Two of the four rotors on a 71 g toy quadcopter turn clockwise seen from above, and each needs a propeller that lifts 18 g at 34,000 rpm and about 27 g at 41,000 rpm; that makes 400,000 a year. It sits on a plain 1.0 motor shaft that stands 6.1 above the motor's fixed cap, in a duct of 44.2 bore reaching from 0.8 below the cap's top to 6.7 above it, and the blades must stay within that height. It will strike curtains and fingers, must come off by hand for replacement, and must not be confused with the anticlockwise kind.

PP bends where a stiffer plastic would chip, and moulds the twisted blades and hub in one shot. A diameter of 40 leaves 2.1 to the duct.

The two blades have a chord of up to 7.4, 4% camber, and pitch falling from 28° at the root to 12° at the tip. They are about 0.8 to 0.9 thick (0.8 to 1.0 measured upright) with 0.25 edges so that the mould fills, which costs some efficiency. At 41,000 rpm a blade of 0.062 g, centred 10.8 out, pulls with about 12 N; on 2.5 mm² at the hub that is some 5 MPa, low for PP.

The bore is 1.1 with three flats 0.9 across, which the shaft crushes: a firm grip that a hand can still pull off. A shoulder 5.5 up stops on the shaft's end and keeps the hub about 0.6 clear of the cap. A dimple of 1.0 beside the hole in the middle of the hub marks the clockwise kind. A plain mirror image, equally black, would have the same dimple, only 60° to the other side of a blade. The two would be easily confused, and a wrong one blows upward and tips the craft over. So the designer of the anticlockwise kind is asked to leave out its dimple, 1.0 wide and 0.9 deep, and to keep only the middle hole: a dimple beside it then always means clockwise.

The part in CadQuery (millimetres):

```python
"""Propeller CW. z = 0 is the hub's foot, 0.65 above the top of the motor's cap; MOTOR_Z, MOTOR_TOP and PROP_Z count from the craft's feet."""

from math import atan2, cos, radians, sin, tan
import cadquery as cq

PRESS = 0.1  # across crush ribs and flats
MOTOR_L = 16
MOTOR_Z = 4.7
SHAFT_D = 1.0
SHAFT_L = 7
MOTOR_TOP = MOTOR_Z + MOTOR_L
PROP_Z, PROP_R, HUB_R, HUB_TOP, NECK_R, PROP_BORE = 22.2, 20, 3.4, 7.8, 1.8, 1.1
PROP_SEAT = MOTOR_TOP + SHAFT_L - PROP_Z  # the shoulder that the shaft's end stops on
BLADE = [  # radius, chord, lead and height of the leading edge, pitch angle, thickness measured upright
    (2.6, 2.6, 1.1, 4.9, 28, 1.0), (5.5, 5.4, 1.9, 5.2, 28, 0.9), (8.5, 7.4, 2.4, 5.3, 24, 0.9), (12, 7.0, 2.4, 5.1, 20, 0.85), (16, 5.0, 1.9, 4.8, 16, 0.85), (PROP_R, 2.0, 1.0, 4.4, 12, 0.8)]
AEROFOIL = [(0, 0), (0.06, 0.65), (0.2, 1), (0.5, 1), (0.75, 0.85), (1, 0)]  # share of the chord, and of the full thickness there; thick enough to fill
BLADE_EDGE, BLADE_CAMBER = 0.25, 0.04  # land at the leading and trailing edges; camber as a share of the chord


def polar(r, angle, centre=(0, 0)):
    return centre[0] + r * cos(radians(angle)), centre[1] + r * sin(radians(angle))


def arc_middle(start, end, tangent):
    """The middle of the arc that leaves start along the tangent, turns left and ends at end."""
    du, dv = end[0] - start[0], end[1] - start[1]
    bulge = tan((atan2(dv, du) - atan2(tangent[1], tangent[0])) / 2) / 2
    return (start[0] + end[0]) / 2 + dv * bulge, (start[1] + end[1]) / 2 - du * bulge


def aerofoil(row, face):
    """Points (y, z) from the leading to the trailing edge at one station of a clockwise blade: on its back (1), its mean line (0) or its underside (-1)."""
    _, chord, lead, high, pitch, thick = row
    run, fall = polar(chord, pitch)
    return [(s * run - lead, high - s * fall + 4 * s * (1 - s) * BLADE_CAMBER * chord + face * (BLADE_EDGE + swell * (thick - BLADE_EDGE)) / 2) for s, swell in AEROFOIL]


def blade():
    sections = []
    for row in BLADE:
        back, under = aerofoil(row, 1), aerofoil(row, -1)
        section = (
            cq.Workplane("YZ", origin=(row[0], 0, 0))
            .spline(back)
            .lineTo(*under[-1])
            .spline(under[::-1])
            .close()
        )
        sections.append(section.val())
    return cq.Workplane(obj=cq.Solid.makeLoft(sections))


bore, vent = PROP_BORE / 2, 0.3
rim, crown = (HUB_R, 5.2), (0.5, HUB_TOP)
propeller = (
    cq.Workplane("XZ")
    .polyline([rim, (HUB_R, 2.9), (HUB_R - 0.3, 1.9), (NECK_R + 0.1, 1.3), (NECK_R, 0), (bore + 0.2, 0), (bore, 0.4), (bore, PROP_SEAT), (vent, PROP_SEAT),
               (vent, PROP_SEAT + 0.8), crown])
    .threePointArc(arc_middle(rim, crown, (-0.05, 1)), rim)
    .close()
    .revolve(360, (0, 0, 0), (0, 1, 0))
)

# three flats in the bore, which the shaft crushes
flat = (SHAFT_D - PRESS) / 2
rib = (
    cq.Workplane("XZ")
    .polyline([(bore + 0.1, 0.4), (flat, 1.0), (flat, PROP_SEAT), (bore + 0.1, PROP_SEAT)])
    .close()
    .extrude(0.4, both=True)
)
for angle in (0, 120, 240):
    propeller = propeller.union(rib.rotate((0, 0, 0), (0, 0, 1), angle))

wing = blade()
for angle in (0, 180):
    propeller = propeller.union(wing.rotate((0, 0, 0), (0, 0, 1), angle))

# dimple that marks the clockwise kind; the anticlockwise kind is to have none
dimple = cq.Solid.makeCone(0.5, 0.5 - 1.1 * tan(radians(5)), 1.1, cq.Vector(*polar(1.7, 60), HUB_TOP), cq.Vector(0, 0, -1))
propeller = propeller.cut(cq.Workplane(obj=dimple))

result = propeller
```
